On each side of a walking toy, one of these links a steel drive bar to a wheel and runs in the housing as its bearing, at 55 rpm with up to 0.09 N m and the toy's weight of about 4 N; 100,000 are needed a year. Measured outward from the toy's middle, the 5 mm hexagon bar ends at 34 mm with a 4.8 mm end face, the ABS housing has a 10.3 mm bore from 31.9 to 37.4 mm whose inner face must also take side thrust, and the wheel's hexagon hole runs from 38.5 to 44 mm, 7.5 mm across flats at its inner end and narrowing outward at 0.6° a side. A split pin of 3.3 mm shank and 4.1 mm barbs enters from outside to keep the wheel on and needs a ledge 7 mm in. Further inward, a wall of the housing near 24 mm leaves a 10.8 mm hole, and a clip on the bar ends at 11.5 mm.

Acetal runs dry against ABS, and one moulding can be coupling, journal and wheel seat at once. The piece runs from 22 to 44 mm.

The journal is 10 mm, with 0.3 mm play in its bore. A collar of 13 mm stops 0.3 mm short of the housing's inner face and takes the thrust. Outside, a 7.54 mm hexagon, 5.5 long, presses into the wheel.

The bar's socket is 12 mm deep. Its first 6.5 mm are loose, so the bar lines up by hand. The last 5.5 mm are 4.92 across flats and grip it.

Behind the socket a bore of about 4.6 mm stops the bar's 4.8 mm end and gives the pin's barbs room to open. A 3.4 mm hole with a 7 mm land leads to it from outside, and the barbs catch behind that land. The mould parts at the collar, the largest diameter.

CAD program (CadQuery, mm):

```python
"""Stub axle. Its inner end is z = 0."""

import math
import cadquery as cq

PITCH = 15
THICK = PITCH / 2               # plates, beams, wheels and pin heads
RECESS_DEEP = 2
LEAD_IN = 0.3
CORE_DRAFT = 0.6
PLAY = 0.2                      # running clearance between moulded pieces
TIGHT = 0.04                    # interference of a push fit
HUB_FLATS = 7.5                 # hexagon in the wheel's middle hole
HUB_BORE = 3.4
HUB_LAND = 7
SIDE_GAP = 1                                # the wheel stays clear of the housing at either end of the axle's float
WHEEL_X = 2.5 * PITCH + SIDE_GAP            # the wheel's inner face, from the toy's middle
WALL = 2
BOX_SIDE = 2.5 * PITCH - 0.1
PROUD = 3.5
PORT_DEEP = THICK - RECESS_DEEP
SHAFT_FLATS, SHAFT_LONG, SHAFT_END, SHAFT_GRIP = 5, 68, 4.8, 0.08      # the stub axles are tight on the smallest h11 bar too
JOURNAL = 10
COLLAR = 13
STUB_X = 22
STUB_LEAD = 6.5
END_FLOAT = 0.3
COLLAR_AT = BOX_SIDE - PROUD - WALL - END_FLOAT - STUB_X        # the thrust face, from the stub axle's inner end


def hexagon(flats, z=0):
    return cq.Workplane("XY", origin=(0, 0, z)).polygon(6, flats / math.cos(math.radians(30)))


def slope(long, degrees=CORE_DRAFT):
    return long * math.tan(math.radians(degrees))


def core_pin(diameter, long):
    """A bore along +z that narrows from this diameter."""
    return cq.Workplane(obj=cq.Solid.makeCone(diameter / 2, diameter / 2 - slope(long), long))


r, collar, shoulder = JOURNAL / 2, COLLAR_AT, WHEEL_X - STUB_X
seat, tip = SHAFT_LONG / 2 - STUB_X, shoulder + PORT_DEEP

stub = (
    cq.Workplane("XZ")
    .polyline([(0, 0), (r, 0), (r + 0.2, collar - 1.6), (COLLAR / 2, collar - 1.6), (COLLAR / 2, collar), (r, collar), (r, shoulder), (0, shoulder)])
    .close()
    .revolve(360, (0, 0, 0), (0, 1, 0))
    .union(hexagon(HUB_FLATS + TIGHT, shoulder).extrude(PORT_DEEP, taper=CORE_DRAFT))
    .faces(">Z").edges().chamfer(LEAD_IN)
    .cut(hexagon(SHAFT_FLATS - SHAFT_GRIP).extrude(seat))
    .cut(hexagon(SHAFT_FLATS + PLAY).extrude(STUB_LEAD, taper=CORE_DRAFT))
    .cut(core_pin(SHAFT_END - PLAY, tip - HUB_LAND - seat).translate((0, 0, seat)))
    .cut(cq.Workplane("XY").circle(HUB_BORE / 2).extrude(tip))
)

result = stub
```
